This housing closes one face of a vane motor that turns a scrap grab, feeds it oil at 170 bar and holds one of its bearings; the opposite face needs the same, with its ramps at 135° and 315°. From the motor face on the shaft's axis: a 90 mm shaft delivers oil at 21 mm height, a 140 mm bearing cup, 24 mm wide with a 1.5 mm corner, starts at 42 mm, and the next part, with a 154 mm centring bore and six M8 screws at radius 86 mm (from 30°, every 60°), lies at 62 mm; the ramps to feed are centred at 45° and 225°, with chambers between radii 81 and 91 mm and vane slots starting at radius 55 mm. Eight M12 screws (from 22.5°, every 45°) pass at radius 106 mm, where two 10 mm dowels (0° and 180°) also stand 10 mm out of the motor face, the surrounding bore is 236.4 mm, the bearing takes 77 kN, and 160 housings are needed a year.

Oil has to get from a shaft to two ramps while the housing turns round that shaft. An internal ring gallery, 14 to 28 mm above the motor face, collects it between two grooves for rotary seals. Two radial drillings, plugged outside, carry it out to feed holes. Each ramp gets two kidney ports: one at radius 84 mm for the chambers, one at 58 mm for the room under the vanes, so a sliding vane has equal supply at both ends.

Turned over, the ports at 45° and 225° land on 315° and 135°. One piece therefore serves both faces.

The body is turned from ductile iron, then milled and drilled. The cup rests on a shoulder between 122 and 137 mm diameter: 77,000/3,050 = 25 MPa. An 8 mm high spigot enters the 154 mm bore. A face groove takes the O-ring inside the screw circle.

The model, in FreeCAD:

```python
"""Port housing. The same piece lies above and below the cam ring; turned over, its four ports face the other two ramps."""

import FreeCAD as App
import Part
from FreeCAD import Vector
from math import cos, radians, sin


def polar(radius, angle, centre=(0, 0)):
    return (centre[0] + radius * cos(radians(angle)), centre[1] + radius * sin(radians(angle)))


def radial(radius, angle, z):
    """Mouth and direction of a hole that points at the Z axis."""
    return Vector(*polar(radius, angle), z), Vector(*polar(-1, angle), 0)


UP, DOWN = Vector(0, 0, 1), Vector(0, 0, -1)
M8 = (8, 1.25)
M12_FINE = (12, 1.5)
EDGE = 1
SHAFT_D = 90
MOTOR_D = 236
HOUSING_T = 62
HOUSING_SPIGOT = (154, 8)
VANES = 8
VANE_FLOOR = 55
VANE_ANGLES = [360 / VANES * (k + 0.5) for k in range(VANES)]
TIE_SCREWS = [polar(106, a) for a in VANE_ANGLES]
MOTOR_DOWELS = ((106, 0), (-106, 0))
MOTOR_GROOVE = (186, 194, 2.3)
KIDNEYS, KIDNEY_ANGLES = ((84, 12, 6, 36, 10), (VANE_FLOOR + 3, 6, 3, 30, 5)), (45, 225)  # radius, width, depth, angle between the end centres, feed hole
GLIDE = (11, 4.2)  # groove of a rotary seal: more than the shaft, width
HOUSING_SEALS, HOUSING_GALLERY, CUP_RELIEF = (5, 32), (104, 14, 28), (122, 40)
CUP_Z = 42
CUP_D = 140
CUP_SEAT = CUP_D - 0.03
GALLERY_Z = sum(HOUSING_GALLERY[1:]) / 2
DISTRIBUTOR_SCREWS = [polar(86, a) for a in range(30, 360, 60)]

# Holes: mouth, direction, diameter, depth, thread (diameter, pitch, length)
HOUSING_FACE_HOLES = [*((Vector(*p, 0), UP, 13.5, HOUSING_T, ()) for p in TIE_SCREWS),
                      *((Vector(*p, 0), UP, 10, 14, ()) for p in MOTOR_DOWELS),
                      *((Vector(*polar(radius, a), 0), UP, feed, GALLERY_Z, ()) for radius, *_, feed in KIDNEYS for a in KIDNEY_ANGLES)]
HOUSING_BACK_HOLES = [(Vector(*p, HOUSING_T), DOWN, 6.8, 22, (*M8, 18)) for p in DISTRIBUTOR_SCREWS]
HOUSING_WAYS = [(*radial(MOTOR_D / 2, a, GALLERY_Z), 10.5, 68, (*M12_FINE, 13)) for a in KIDNEY_ANGLES]


def turned(points):
    """A turned shape, from the diameters and heights of its half section."""
    corners = [Vector(d / 2, 0, z) for d, z in points]
    face = Part.Face(Part.makePolygon(corners + corners[:1]))
    return face.revolve(Vector(0, 0, 0), Vector(0, 0, 1), 360)


def band(inside, outside, z0, z1):
    return turned([(inside, z0), (outside, z0), (outside, z1), (inside, z1)])


def kidney(radius, width, depth, span, angle):
    """An arc slot with round ends, from the face at Z 0 upwards."""
    start, end = angle - span / 2, angle + span / 2
    inner, outer = radius - width / 2, radius + width / 2

    def arc(*points):
        return Part.Arc(*(Vector(*p, 0) for p in points)).toShape()

    wire = Part.Wire([
        arc(polar(outer, start), polar(outer, angle), polar(outer, end)),
        arc(polar(outer, end), polar(width / 2, end + 90, polar(radius, end)), polar(inner, end)),
        arc(polar(inner, end), polar(inner, angle), polar(inner, start)),
        arc(polar(inner, start), polar(width / 2, start - 90, polar(radius, start)), polar(outer, start)),
    ])
    return Part.Face(wire).extrude(Vector(0, 0, depth))


def drills(holes):
    """The room that each hole takes, with its thread and drill point. Depth is that of the full diameter."""
    tools = []
    for at, along, d, depth, thread in holes:
        wide = thread[0] if thread else d
        steps = [(0, -2), (wide, -2)]
        if thread:
            steps += [(wide, thread[2]), (d, thread[2])]
        steps += [(d, depth), (0, depth + 0.3 * d)]
        tool = turned(steps)
        tool.Placement = App.Placement(at, App.Rotation(UP, along))
        tools.append(tool)
    return tools


HOUSING_BORE, HOUSING_PILOT, HOUSING_H = SHAFT_D + 0.2, HOUSING_SPIGOT[0] - 0.15, HOUSING_T + HOUSING_SPIGOT[1]
HOUSING_GROOVES = [*((SHAFT_D + GLIDE[0], z, GLIDE[1]) for z in HOUSING_SEALS), (*HOUSING_GALLERY[:2], HOUSING_GALLERY[2] - HOUSING_GALLERY[1])]

housing = turned([
    (HOUSING_BORE + 2 * EDGE, 0),
    (MOTOR_D, 0),
    (MOTOR_D, HOUSING_T - EDGE),
    (MOTOR_D - 2 * EDGE, HOUSING_T),
    (HOUSING_PILOT, HOUSING_T),
    (HOUSING_PILOT, HOUSING_H - EDGE),
    (HOUSING_PILOT - 2 * EDGE, HOUSING_H),
    (CUP_SEAT + 2 * EDGE, HOUSING_H),
    (CUP_SEAT, HOUSING_H - EDGE),
    (CUP_SEAT, CUP_Z),
    (CUP_RELIEF[0], CUP_Z),
    CUP_RELIEF,
    (HOUSING_BORE, CUP_RELIEF[1]),
    (HOUSING_BORE, EDGE),
])
for d, start, width in HOUSING_GROOVES:
    housing = housing.cut(band(0, d, start, start + width))
housing = housing.cut(band(*MOTOR_GROOVE[:2], 0, MOTOR_GROOVE[2]))
for radius, width, depth, span, _ in KIDNEYS:
    for a in KIDNEY_ANGLES:
        housing = housing.cut(kidney(radius, width, depth, span, a))
housing = housing.cut(drills(HOUSING_FACE_HOLES + HOUSING_BACK_HOLES + HOUSING_WAYS))

result = housing.removeSplitter()
Part.show(result)
```
